The tool flange of a welding robot turns in a thin crossed roller bearing. This part presses the bearing's inner ring onto the flange. Heights are from the top of that inner ring.

- Inner ring: 60 bore, 68 outside, standing 0.15 above the flange's shoulder. The fixed outer ring begins at 68.1.
- The flange goes on upward as a 41.02 shaft, and has twelve M3 threads on a 48 circle.
- A ring gear sits on the same shaft, its lower face at 3. Its twelve M3 screws run down into the flange and supply the clamping force.
- A pinion, 15.7 across, turns with its axis 36 from the flange's. Its end is level with the gear's lower face.
- Greased room; 200 a year.

Only 3 mm lies between bearing and gear, and the pinion's end overlaps the bearing ring that has to be pressed. That calls for a stepped ring.

The lower half is 65 across and 2.2 thick. It covers the inner ring from its 60 bore outward and stays 1.5 short of the fixed outer ring. The upper half is only 54 across. The pinion's teeth come within 36 − 7.85 = 28.2 of the axis, so they clear this half by 1.2 at the side and the lower half by 0.8 in height.

The 41.1 bore slips over the shaft; the gear and the bearing do the centring. Twelve 3.4 holes let the gear's own screws pass, so the ring needs none. Because the inner ring stands proud by 0.15, the screws clamp it before anything meets the shoulder.

The screws' pull sets the rim's thickness and the steel: 1.5 of C45 would be too weak. Twelve M3 screws at about 2 kN each press with 24 kN, or 125 N per mm round the bearing ring's chamfered edge, which lies 3.5 outside the upper half. That would bend a 1.5 rim at 6 × 125 × 3.5 / 1.5² = 1,170 MPa, and C45 yields at about 370. The shoulder would help too little. The ring tips until the edge of its bore rests there: even a plain one, 12 wide and 3 thick, would dip by 24,000 × 3.5 × 26.5 / (2π × 210,000 × 27) × 9.5 = 0.6, and the gap is 0.15. The gear presses 6 out from that edge and the bearing ring lies 9.5 out, so a 1.5 rim would still get at least 24 × 6 / 9.5 = 15.2 kN, or 740 MPa, and would bend for good. The lower half is therefore 2.2 thick, and the steel is 42CrMo4, quenched and tempered. The rim bears at most 6 × 125 × 3.5 / 2.2² = 540 MPa against a yield of 650. The ring still tips onto the shoulder, but stays springy and presses the bearing ring with at least 15 kN.

The ring is turned from bar that is already quenched and tempered, drilled and oiled.

CAD program (FreeCAD, mm):

```python
"""J6 clamp ring. The top of the bearing's inner ring, where it rests, is at z = -86."""

import math
import FreeCAD as App
import Part
from FreeCAD import Vector

LEAD_IN = 0.5  # chamfer of seats and turned edges
HEAD_UNDER = -94
J6_BEARING = (60, 76, 8)  # crossed roller
J6_NECK = 40
J6_MESH = (-83, -72)
J6_GEAR_CIRCLE = 48
CLEAR = {3: 3.4, 4: 4.5, 5: 5.5, 6: 6.6, 8: 9, 10: 11, 12: 13.5, 16: 18}  # ISO 273, medium


def polar(radius, angle):
    return radius * math.cos(math.radians(angle)), radius * math.sin(math.radians(angle))


def ring(d, count, start=0):
    return [polar(d / 2, start + 360 * k / count) for k in range(count)]


def half_section(outside, inside):
    """(radius, z) round a turned piece, up the outside and down the inside, with every outer corner chamfered."""
    corners = [Vector(d / 2, 0, z) for d, *ends in outside for z in ends]
    corners += [Vector(d / 2, 0, z) for d, *ends in inside for z in ends][::-1]
    section = []
    for k, here in enumerate(corners):
        a, b = corners[k - 1] - here, corners[(k + 1) % len(corners)] - here
        size = min(LEAD_IN, 0.3 * a.Length, 0.3 * b.Length)
        if a.cross(b).y > 0:
            section += [here + a * (size / a.Length), here + b * (size / b.Length)]
        else:
            section.append(here)
    return section


def turned(outside, inside):
    """Revolves a turned piece, given as steps (diameter, from, to) along z."""
    section = half_section(outside, inside)
    face = Part.Face(Part.makePolygon(section + section[:1]))
    return face.revolve(Vector(0, 0, 0), Vector(0, 0, 1), 360)


RACE_TOP = HEAD_UNDER + J6_BEARING[2]
GEAR_SEAT = J6_NECK + 1
# The screws bend its rim at up to 540 MPa: 42CrMo4, quenched and tempered
RACE_WASHER = turned(
    [(65, RACE_TOP, RACE_TOP + 2.2), (54, RACE_TOP + 2.2, J6_MESH[0])],
    [(GEAR_SEAT + 0.1, RACE_TOP, J6_MESH[0])],
)
RACE_WASHER_HOLES = [
    Part.makeCylinder(CLEAR[3] / 2, 5, Vector(x, y, J6_MESH[0] - 4))
    for x, y in ring(J6_GEAR_CIRCLE, 12, 15)
]

result = RACE_WASHER.cut(RACE_WASHER_HOLES)
Part.show(result)
```
